At the end of a robot's wrist, tools bolt to an ISO 9409-1-50-4-M6 face. The part that carries this face slips over the last joint's Ø111.92 output flange, which enters 16 mm from the open rim and has 12 radial M4 threads 8 mm from the rim, the first at 15°, and a 6 mm pin at 0°, 4.5 mm from the rim; the tool face lies 43.5 mm from the rim, and the wrist's barrel is Ø132. A rubber band on a Ø122 seat covers the screws, and inside there must be room for a Ø68 circuit board on two M3 screws (Ø44, at 135° and 315°) and, beside the tool, for an M8 x 0.5 panel socket. Loads reach 20 kg, 120 N m of tilt and 100 N m of torque, in dust and splashes; 200 a year.

Socket and tool face must run true to each other, so the part is turned from 6061-T6 bar and then drilled. At 200 a year a casting would still need all these faces machined.

The Ø112 socket takes the output flange against a shoulder 16 mm deep. A torque of 100 N m puts 100 / 0.056 / 12 = 149 N on each of the 12 countersunk screws. The tilt of 120 N m puts 2 x 120 / 0.056 / 12 = 357 N on the worst of them, along the axis, so both together ask 387 N. On the 8.78 mm² of an M4 that is 44 MPa in shear, which a steel screw bears easily even without friction. A notch 6.03 mm wide fits over the pin, so the tool pattern always returns to the same angle.

Behind the socket lies a room of Ø100 and 10 mm depth for the board, closed by a 4 mm floor. The panel socket screws through that floor at radius 42, clear of the Ø63 tool boss. The outer edge is rounded by 10 mm for people nearby.

The boss has the standard's four M6 threads, Ø31.5 recess and 6 mm dowel hole. Powder coat covers the rest; fits and tool face are masked.

The model, in CadQuery:

```python
"""Tool flange."""

import cadquery as cq

TOOL_DROP = 125         # J5 to the tool face, along J6
LEAD = 0.5              # lead-in chamfer
SEAM = 1.5              # between a housing and the socket that it turns
SUNK = 0.4              # of a countersunk head under a round face
PIN_D = 6
PIN_PLAY = 0.03         # on the hole or notch that slips over a pin
PITCH = {3: 0.5, 6: 1}
CLEARANCE = {4: 4.5}
SINK = 2.24             # head of ISO 10642, in thread diameters

SCREW = 4
FLANGE_D, BAND_D, SOCKET = 112, 122, 16
SEAM_SCREWS = 12

WRIST_FRONT = 80
WRIST_NECK = 126
TOOL_D, TOOL_CIRCLE, TOOL_RECESS, TOOL_RECESS_DEPTH = 63, 50, 31.5, 6
TOOL_FACE = TOOL_DROP - WRIST_FRONT - SEAM
TOOL_ROOM_D, TOOL_FLOOR, TOOL_FLOOR_W = 100, 26, 4
TOOL_BOARD_CIRCLE = 44
TOOL_BOARD_ANGLE = 135
TOOL_SOCKET_R = 42


def circle_of(shape, d, count, z, start=0):
    """Copies of a shape on a bolt circle."""
    return (
        cq.Workplane("XY", origin=(0, 0, z))
        .polarArray(d / 2, start, 360, count)
        .eachpoint(lambda place: shape.val().moved(place), True)
    )


def blind_hole(d, depth, drill_d, drill_depth, down=False):
    """depth is that of the thread or the full diameter; the hole runs down from z = 0, or up if its face looks down."""
    shape = (
        cq.Workplane("XZ")
        .polyline([
            (0, 1), (d / 2, 1), (d / 2, -depth), (drill_d / 2, -depth),
            (drill_d / 2, -drill_depth), (0, -drill_depth - 0.3 * drill_d),
        ])
        .close()
        .revolve(360, (0, 0), (0, 1))
    )
    return shape.rotate((0, 0, 0), (1, 0, 0), 180) if down else shape


def tapped_hole(d, depth, down=False):
    return blind_hole(d, depth, d - PITCH[d], depth + 3 * PITCH[d], down)


def seam_holes():
    """Countersunk screws through a socket whose mouth is at z = 0, into the output flange, which stands on its shoulder."""
    wall = (BAND_D - FLANGE_D) / 2
    d, head = CLEARANCE[SCREW], SINK * SCREW + 2 * SUNK
    screw = (
        cq.Workplane("XZ")
        .polyline([
            (1, 0), (1, head / 2), (0, head / 2), ((d - head) / 2, d / 2),
            (-wall - 1, d / 2), (-wall - 1, 0),
        ])
        .close()
        .revolve(360, (0, 0), (1, 0))
    )
    return circle_of(screw, BAND_D, SEAM_SCREWS, -SOCKET / 2, 180 / SEAM_SCREWS)


def pin_notch():
    """The notch in a socket's mouth that clocks the output flange."""
    return cq.Workplane("XY").box(12, PIN_D + PIN_PLAY, 2 * (PIN_D + 2)).translate((FLANGE_D / 2 + 3, 0, 0))


TOOL_BOLTS = circle_of(tapped_hole(6, 10, down=True), TOOL_CIRCLE, 4, -TOOL_FACE)
TOOL_DOWEL = circle_of(blind_hole(6, 7, 5.8, 8, down=True), TOOL_CIRCLE, 1, -TOOL_FACE, 45)
TOOL_BOARD_SCREWS = circle_of(tapped_hole(3, 5.5), TOOL_BOARD_CIRCLE, 2, -TOOL_FLOOR, TOOL_BOARD_ANGLE)

under = -TOOL_FLOOR - TOOL_FLOOR_W
TOOL_PORT = cq.Workplane("XY", origin=(TOOL_SOCKET_R, 0, under - 1)).circle(8 / 2).extrude(TOOL_FLOOR_W + 2)

flange = (
    cq.Workplane("XZ")
    .moveTo(0, -TOOL_FLOOR)
    .lineTo(TOOL_ROOM_D / 2 - 2, -TOOL_FLOOR)
    .tangentArcPoint((2, 2))
    .lineTo(TOOL_ROOM_D / 2, -SOCKET)
    .lineTo(FLANGE_D / 2, -SOCKET)
    .lineTo(FLANGE_D / 2, -LEAD)
    .lineTo(FLANGE_D / 2 + LEAD, 0)
    .lineTo(BAND_D / 2, 0)
    .lineTo(BAND_D / 2, -SOCKET)
    .lineTo(WRIST_NECK / 2, -SOCKET)
    .lineTo(WRIST_NECK / 2, under + 10)
    .tangentArcPoint((-10, -10))
    .lineTo(TOOL_D / 2 + 2, under)
    .tangentArcPoint((-2, -2))
    .lineTo(TOOL_D / 2, LEAD - TOOL_FACE)
    .lineTo(TOOL_D / 2 - LEAD, -TOOL_FACE)
    .lineTo(TOOL_RECESS / 2 + LEAD, -TOOL_FACE)
    .lineTo(TOOL_RECESS / 2, LEAD - TOOL_FACE)
    .lineTo(TOOL_RECESS / 2, TOOL_RECESS_DEPTH - TOOL_FACE)
    .lineTo(0, TOOL_RECESS_DEPTH - TOOL_FACE)
    .close()
    .revolve(360, (0, 0), (0, 1))
    .cut(pin_notch())
    .cut(seam_holes())
    .cut(TOOL_BOLTS)
    .cut(TOOL_DOWEL)
    .cut(TOOL_BOARD_SCREWS)
    .cut(TOOL_PORT)
)

result = flange
```
